- Ends the nod of a robot's head by striking two fixed legs, and keeps the two cheeks of the head's cradle at their distance.
- Datum: the nod axis, at mid-width.
- Cheeks: 3 mm sheet, inner faces 76 mm apart, each with a 4.5 mm hole 18 mm in front of the axis.
- Legs: 3 mm sheet, centred 24.5 mm each side of the middle. Their notches will be cut to suit this part.
- A fixed hub, 26 mm across, lies on the axis between the legs and must not be touched.
- Torque at the stop: 3 N m in use, 4.9 N m if the servo stalls.
- Indoors, dry. One per robot, 1,000 a year.

The hub leaves 5 mm of radius round the bar's centre. A round bar of 8 mm keeps 1 mm clear of it, and being round it meets the notches the same way whichever way it is turned in.

At 3 N m the legs push back with 167 N together. Each half acts 13.5 mm from a cheek and bends the bar with 1.1 N m, or 22 MPa; a stalled servo makes it 37 MPa. Bright 6061-T6 bar bears that, so steel would only add weight to the head.

The bar is cut to 76 mm and faced, so its square ends set the width between the cheeks. Each end is tapped M4, 8 mm deep, for a screw through the cheek. Nothing else needs machining, and the outside stays as drawn.

The model, in build123d:

```python
"""Tilt stop bar. It also sets the width between the cradle's cheeks.
Drawn along z about its own middle, which lies 18 mm in front of the nod axis."""

import math
from build123d import *

THICK = 3
CRADLE_X = 41
STOP_BAR_D = 8
STOP_BAR_THREAD = 8
STOP_BAR = ((STOP_BAR_D, THICK - CRADLE_X, CRADLE_X - THICK),)


def contour(steps, inside=False, lead_in=0.4):
    """(radius, z) along stepped diameters, with a chamfer on each corner that stands out."""
    sign, points = -1 if inside else 1, []
    for k, (d, z0, z1) in enumerate(steps):
        low = k == 0 or sign * (d - steps[k - 1][0]) > 0
        high = k == len(steps) - 1 or sign * (d - steps[k + 1][0]) > 0
        points += [(d / 2 - sign * lead_in, z0), (d / 2, z0 + lead_in)] if low else [(d / 2, z0)]
        points += [(d / 2, z1 - lead_in), (d / 2 - sign * lead_in, z1)] if high else [(d / 2, z1)]
    return points


def turned(steps, bore=None, lead_in=0.4):
    """Revolves the steps into the piece that is being built."""
    inner = contour(bore, True, lead_in) if bore else [(0, steps[0][1]), (0, steps[-1][2])]
    with BuildSketch(Plane.XZ, mode=Mode.PRIVATE) as section:
        Polygon(*contour(steps, False, lead_in), *inner[::-1], align=None)
    revolve(section.sketch, Axis.Z)


def blind_thread(z, way, d, pitch, depth, y=0):
    """A tapped hole in an end face, drilled four pitches deeper, with its countersink."""
    core, floor = (d - pitch) / 2, depth + 4 * pitch
    points = [(0, 0), (d / 2 + 0.3, 0), (d / 2, 0.3), (d / 2, depth), (core, depth), (core, floor), (0, floor + core / math.tan(math.radians(59)))]
    with BuildSketch(Plane.XZ, mode=Mode.PRIVATE) as section:
        Polygon(*((r, z + way * h) for r, h in points[::way]), align=None)
    revolve(section.sketch.translate((0, y, 0)), Axis((0, y, 0), (0, 0, 1)), mode=Mode.SUBTRACT)


steps = STOP_BAR
d = 4
pitch = 0.7
depth = STOP_BAR_THREAD

with BuildPart() as piece:
    turned(steps)
    blind_thread(steps[0][1], 1, d, pitch, depth)
    blind_thread(steps[-1][2], -1, d, pitch, depth)

result = piece.part
```
